The right-hand leg of a router's moving gantry joins the beam above the bed to a cross member below it. Positions are (rearward, height above the bench) in mm.

- Cross member: end face 130 × 10 mm centred on (252, 72), with M5 threads at 252, ±21 and ±42 from there, and 5 mm dowels at 196 and 308. Their pitch varies slightly.
- Beam: two shafts at (316, 364) and (316, 452), each drawn up by an M8. Their clamps take two M5 40 apart, on a line falling 40° rearward.
- Screw bearing at (315, 408): two M5 43 apart, falling 55°. The screw's end should be visible from outside.
- Cable tray: M4 at (423, 310) and (443, 310).
- The leg runs in a 16 mm gap between bed and rim.
- The leg is earthed through its screws, whose heads seat on bare metal.
- Loads: 50 N of cutting force along the beam, and about 200 N of weight.

60 a year.

Sideways force along the beam bends the leg over its thickness, so thickness matters most. A 10 mm S235 plate leaves 3 mm on each side in the 16 mm gap. Taken as a guided leg, 83 mm wide across its lean and 313 long from cross member to lower shaft, it gives 50 × 313³/(12 × 206,000 × 6,950) = 0.09 mm. That holds the foot from turning. The cross member is a flat plate of 10 mm and bends under the foot, so expect about 0.15 mm; a foot quite free to turn would give 0.36 mm.

The beam's shafts sit 64 mm behind the foot's middle, so the leg leans back. Its edges lean 23.5°: the front one goes back 94 mm as it climbs 216 mm from foot to head. The foot is 130 mm long, like the cross member's end. The head is about 200 mm each way, which takes in both shafts, the screw bearing and the tray's screws. Its upper rear corner is cut off.

The outline is laser cut. Small holes are drilled in a jig, and the front dowel hole is reamed to 5.03 mm. The rear dowel gets a slot with 3 mm of travel, so it sets the angle without fighting the pitch. A 15 mm hole shows the screw's end. The plate is powder coated, but the dowel hole and slot, the foot's seat on the cross member and the seats under the screws' heads are masked. Even 0.06 mm of coat on each wall would keep the dowels out, and the bare screw seats earth the plate.

The part in build123d (millimetres):

```python
"""Right upright."""

import math
from dataclasses import dataclass
from build123d import *

SKIN = 2  # covers
FRAME = 3  # rear panel
PLATE = 10  # uprights, cross member, carriage and slide
CLEAR = {3: 3.4, 4: 4.5, 5: 5.5, 6: 6.6, 8: 9}
DOWEL_FREE = 5.03
LENGTH = 685
BASE_TOP = 114
END_Y = 72
REAR_Y = LENGTH - FRAME
FOOT_H = 10
RAIL_BED_H = 12
STRIP_H = 15
BED_LOW = BASE_TOP - STRIP_H
SHAFT_D = 16
RAIL_CENTRE = 25
OPEN_CENTRE = 20


@dataclass(frozen=True)
class Support:
    """Flanged shaft support with a pinch screw."""

    shaft: float
    pitch: float
    length: float
    width: float
    flange: float
    height: float
    boss: float
    ear: float


X_SUPPORT = Support(SHAFT_D, 40, 50, 31, 8, 16, 26, 17)  # SHF16
X_SUPPORT_TURN = 40
BUFFER_H = 20
Y_RANGE = (-95, 345)
FOOT_Y = (END_Y + BUFFER_H - Y_RANGE[0], REAR_Y - BUFFER_H - Y_RANGE[1])  # cross member and the uprights' feet
CROSS_Y = sum(FOOT_Y) / 2
RAIL_Z = FOOT_H + RAIL_BED_H
CROSS_LOW = RAIL_Z + RAIL_CENTRE + OPEN_CENTRE
FOOT_BOLTS = [(CROSS_Y + 21 * k, CROSS_LOW + PLATE / 2) for k in range(-2, 3)]
FOOT_DOWELS = [(CROSS_Y + 56 * s, CROSS_LOW + PLATE / 2) for s in (-1, 1)]
DOWEL_SLIDE = 3  # the front dowel locates an upright; the rear one lies in a slot and only clocks it
FOOT_LOW, FOOT_HIGH = CROSS_LOW - 5, BED_LOW
UPRIGHT_X = 316  # inner faces
LEAN, LEG_W = 23.5, 91
HEAD_FRONT, HEAD_REAR, HEAD_LOW, HEAD_TOP = 281, 481, 298, 500
HEAD_CUT = (85, 67)  # rear upper corner
LEG_SLOPE = math.tan(math.radians(LEAN))
BEAM_Z, SHAFT_Y, SHAFT_PITCH = 408, 316, 88
SHAFT_Z = (BEAM_Z - SHAFT_PITCH / 2, BEAM_Z + SHAFT_PITCH / 2)
BEAM_END = UPRIGHT_X - SKIN  # inner faces of the cover's end flanges
SIGHT_HOLE = 15  # at a screw's floating end
DUCT_Y = 433
DUCT_SCREWS = [(DUCT_Y - 10, 310), (DUCT_Y + 10, 310)]
CARRIAGE_X = -20
CARRIAGE_Y = SHAFT_Y + OPEN_CENTRE  # front face of the carriage plate
X_NUT_X = 5
FLANGE_T = 10
FLANGE_FLATS = 40
HOUSING_L = 20
HOUSING_CENTRE = 21
BEARING_PITCH = 43
BEARING_TURN = 55
LONG_BELT = 120
X_MOTOR_DROP = 22


@dataclass(frozen=True)
class Drive:
    """A ball screw between two plates, and the motor beside it."""

    origin: Vector  # on the axis, where the fixed bearing's flange seats
    along: Vector
    span: float  # to the floating bearing's plate
    walls: tuple  # what the screws of the fixed and of the floating flange pass through
    to_motor: Vector
    motor_seat: float  # behind the origin
    leads: Vector  # the side where the motor's cable leaves
    pulley: float  # from the origin to the hubs
    lugs: Vector  # the way the bearing flanges lie
    seat: Vector  # from the axis to the nut housing's seat
    nut: float  # from the origin to the nut housing
    nut_turn: float = 0  # at 0 the nut's grease nipple faces away from the seat and points to the floating end

    def on_screw(self, distance, across=None, back=False):
        return place(self.origin + self.along * distance, -self.along if back else self.along, across or self.to_motor)

    def on_motor(self, distance, across=None):
        return place(self.origin + self.to_motor + self.along * distance, -self.along, across or self.to_motor)

    @property
    def nut_place(self):
        return self.on_screw(self.nut, self.seat.cross(self.along))

    @property
    def grease_place(self):
        return self.nut_place * Rot(0, 0, self.nut_turn) * place((0, -FLANGE_FLATS / 2, -FLANGE_T / 2), -REAR, UP) * Rot(0, 0, self.nut_turn)

    @property
    def motor_place(self):
        return self.on_motor(-self.motor_seat, self.leads)


X_DRIVE = Drive(
    Vector(-BEAM_END, CARRIAGE_Y - HOUSING_CENTRE, BEAM_Z), Vector(1, 0, 0), 2 * BEAM_END, (PLATE + SKIN, PLATE + SKIN),
    Vector(0, math.sqrt(LONG_BELT**2 - X_MOTOR_DROP**2), -X_MOTOR_DROP), SKIN, Vector(0, 1, 0), 13.5,
    Vector(0, 1, 0).rotate(Axis.X, -BEARING_TURN), Vector(0, 1, 0), BEAM_END + CARRIAGE_X + X_NUT_X - HOUSING_L / 2, 180)
REAR = Vector(0, 1, 0)
UP = Vector(0, 0, 1)


def place(origin, z=(0, 0, 1), x=None):
    return Location(Plane(origin, z_dir=z, x_dir=x))


def pair(centre, pitch, angle=0):
    """Two points about a centre, on a line at that angle."""
    half = Vector(pitch / 2, 0).rotate(Axis.Z, angle)
    return [(centre[0] + s * half.X, centre[1] + s * half.Y) for s in (-1, 1)]


X_SCREW_AT = (X_DRIVE.origin.Y, BEAM_Z)
SHAFT_ENDS = [(SHAFT_Y, z) for z in SHAFT_Z]
X_SUPPORT_SCREWS = [p for end in SHAFT_ENDS for p in pair(end, X_SUPPORT.pitch, -X_SUPPORT_TURN)]
X_BEARING_SCREWS = pair(X_SCREW_AT, BEARING_PITCH, -BEARING_TURN)
UPRIGHT_HOLES = [(SHAFT_ENDS, CLEAR[8]), (X_SUPPORT_SCREWS + X_BEARING_SCREWS, CLEAR[5]), (FOOT_BOLTS, CLEAR[5]), (DUCT_SCREWS, CLEAR[4])]
RIGHT_HOLES = UPRIGHT_HOLES + [([X_SCREW_AT], SIGHT_HOLE)]


def upright_outline(holes):
    """Foot, leaning leg and head; x runs to the rear and y up."""
    notch = HEAD_FRONT + LEG_W
    corners = [((FOOT_Y[0], FOOT_LOW), 4), ((FOOT_Y[1], FOOT_LOW), 4), ((FOOT_Y[1], FOOT_HIGH), 4),
               ((notch - (HEAD_LOW - FOOT_HIGH) * LEG_SLOPE, FOOT_HIGH), 5), ((notch, HEAD_LOW), 6), ((HEAD_REAR, HEAD_LOW), 6),
               ((HEAD_REAR, HEAD_TOP - HEAD_CUT[1]), 25), ((HEAD_REAR - HEAD_CUT[0], HEAD_TOP), 25), ((HEAD_FRONT, HEAD_TOP), 6),
               ((HEAD_FRONT, HEAD_LOW), 5), ((FOOT_Y[0], HEAD_LOW - (HEAD_FRONT - FOOT_Y[0]) / LEG_SLOPE), 10)]
    with BuildSketch() as outline:
        Polygon(*[p for p, _ in corners], align=None)
        for point, radius in corners:
            fillet(outline.vertices().sort_by_distance(point)[0], radius)
        for points, d in [*holes, (FOOT_DOWELS[:1], DOWEL_FREE)]:
            with Locations(*points):
                Circle(d / 2, mode=Mode.SUBTRACT)
        with Locations(FOOT_DOWELS[1]):
            SlotCenterToCenter(DOWEL_SLIDE, DOWEL_FREE, mode=Mode.SUBTRACT)
    return outline.sketch


with BuildPart() as upright:
    extrude(upright_outline(RIGHT_HOLES), amount=PLATE, dir=UP)

result = upright.part
```
